- Cross beam at the front of an engine stand; it carries two swivel casters.
- Datum: the inner corner of the bracket that holds it, at mid-length. The bracket is an angle 175 mm long, over the beam's rear face and top.
- Bracket bolts, M12 at 60 N·m: two through the rear face, 90 mm apart and 37.5 down; two through the top, 128 mm apart and 25 forward. Each runs in a steel spacer 18 mm across, put in from the bracket's side.
- Casters: M12 stems 25 mm long, 618 mm apart, seated 75 mm down and 25 forward. Their nuts must be reachable with a spanner.
- Load: 975 N up at each caster, or 1,950 N at one on a bad floor.
- The ends get push-in plugs. Annual need: 3,000.

The bolt lines and the casters' seat suit a box tube 50 mm deep and 75 high. With a 3 mm wall in S355 it is strong enough even with one caster carrying everything: 1,950 × 221 / 14,100 = 31 MPa at the bracket's edge.

The tube is sawn to 682 mm. That puts each caster 32 mm from an open end, where a spanner reaches its nut. The 13 mm caster holes go through the lower wall only.

Bolts at 60 N·m would crush a hollow tube, so the holes are made for the spacers: 18.5 mm through the wall under the bracket, 13 mm through the far wall. Each spacer stands on the inside of the far wall, and the bracket shuts it in. The crossing spacers pass 1 mm apart. All holes are drilled square to the flats in a jig.

CAD program (FreeCAD, mm):

```python
"""Front beam, drawn about the tube's middle: y runs forward, z up. The bracket's inner corner is at y = -25, z = 37.5."""

import FreeCAD as App
import Part
from FreeCAD import Vector

TUBE_W, TUBE_H, TUBE_R = 50, 75, 5
TUBE_WALL = 3
BOLT_HOLE = 13
BRACKET_WEB_PITCH = 90
BRACKET_FLANGE_PITCH = 128
SPACER_HOLE = 18.5
FRONT_L, CASTER_PITCH = 682, 618


def rounded_bar(length, width, height, radius):
    bar = Part.makeBox(length, width, height, Vector(-length / 2, -width / 2, -height / 2))
    long_edges = [e for e in bar.Edges if abs(e.tangentAt(e.FirstParameter).x) > 0.99]
    return bar.makeFillet(radius, long_edges)


def beam(length, level_pitch, upright_pitch):
    bore = rounded_bar(length, TUBE_W - 2 * TUBE_WALL, TUBE_H - 2 * TUBE_WALL, TUBE_R - TUBE_WALL)
    tube = rounded_bar(length, TUBE_W, TUBE_H, TUBE_R).cut(bore)
    for start, direction, depth, pitch in (
        (Vector(0, -TUBE_W / 2, 0), Vector(0, 1, 0), TUBE_W, level_pitch),
        (Vector(0, 0, TUBE_H / 2), Vector(0, 0, -1), TUBE_H, upright_pitch),
    ):
        for x in (-pitch / 2, pitch / 2):
            pos = start + Vector(x, 0, 0)
            tube = tube.cut(Part.makeCylinder(SPACER_HOLE / 2, TUBE_WALL, pos, direction))
            tube = tube.cut(Part.makeCylinder(BOLT_HOLE / 2, depth, pos, direction))
    return tube


caster_holes = [
    Part.makeCylinder(BOLT_HOLE / 2, TUBE_WALL, Vector(x, 0, -TUBE_H / 2))
    for x in (-CASTER_PITCH / 2, CASTER_PITCH / 2)
]

result = beam(FRONT_L, BRACKET_WEB_PITCH, BRACKET_FLANGE_PITCH).cut(caster_holes)
Part.show(result)
```
